A toy car's 2 mm rear axle is bare between the frame and each wheel. A light plastic fork near the middle holds the axle sideways, with 0.1 mm of travel each way. If the car is dropped on a wheel, the whole blow lands on that fork. Put something on the bare stretch that takes over before the fork is bent far, but never rubs in normal running, because the motor has almost no torque to spare.

From the car's centre line, the frame's outer face is at 21 mm, with a 2.2 mm axle hole. The wheel hub's end face is at 31.3 mm, a flat ring from 2.7 to 4.3 mm in diameter. The axle turns at up to 1,230 rpm. The piece is slipped on by hand before the wheel. We use 60,000 a year, two per car.

The gap is 31.3 − 21 = 10.3 mm. I fill it with a loose tube 9.9 mm long, which leaves 0.4 mm of play. Normal travel closes that by only 0.1 mm, so the tube can't be pinched and can't brake the axle. In a fall the hub moves 0.4 mm, meets the tube, and the blow goes into the frame.

The bore is 2.2 mm, so the tube hangs freely on the 2 mm axle. The outside is 3.6 mm, which puts its end squarely on the hub's ring and on the frame around the axle hole.

Rigid PVC tube, extruded and cut to length, needs no tool of its own beyond the die. Both ends are plain, so it can't go on the wrong way round.

The part in build123d (millimetres):

```python
"""Spacer tube. Its axis is z, and z = 0 is the end at the frame's outer face, 21 mm from the car's centre line."""

from build123d import *

REAR_TRACK = 71
PLATE = 1.5  # the frame's wall
UPRIGHT_Y = 19.5  # the frame's inner face, from the car's centre line
HUB_REACH = 4.2  # inward from the middle of the tyre
SPACER_PLAY = 0.4  # each side: the tubes run free, and take a knock once the axle has shifted that far
SPACER_D, SPACER_BORE = 3.6, 2.2
SPACER_L = REAR_TRACK / 2 - HUB_REACH - UPRIGHT_Y - PLATE - SPACER_PLAY
outside = SPACER_D
bore = SPACER_BORE
length = SPACER_L

with BuildPart() as piece:
    with BuildSketch():
        Circle(outside / 2)
        Circle(bore / 2, mode=Mode.SUBTRACT)
    extrude(amount=length)

result = piece.part
```
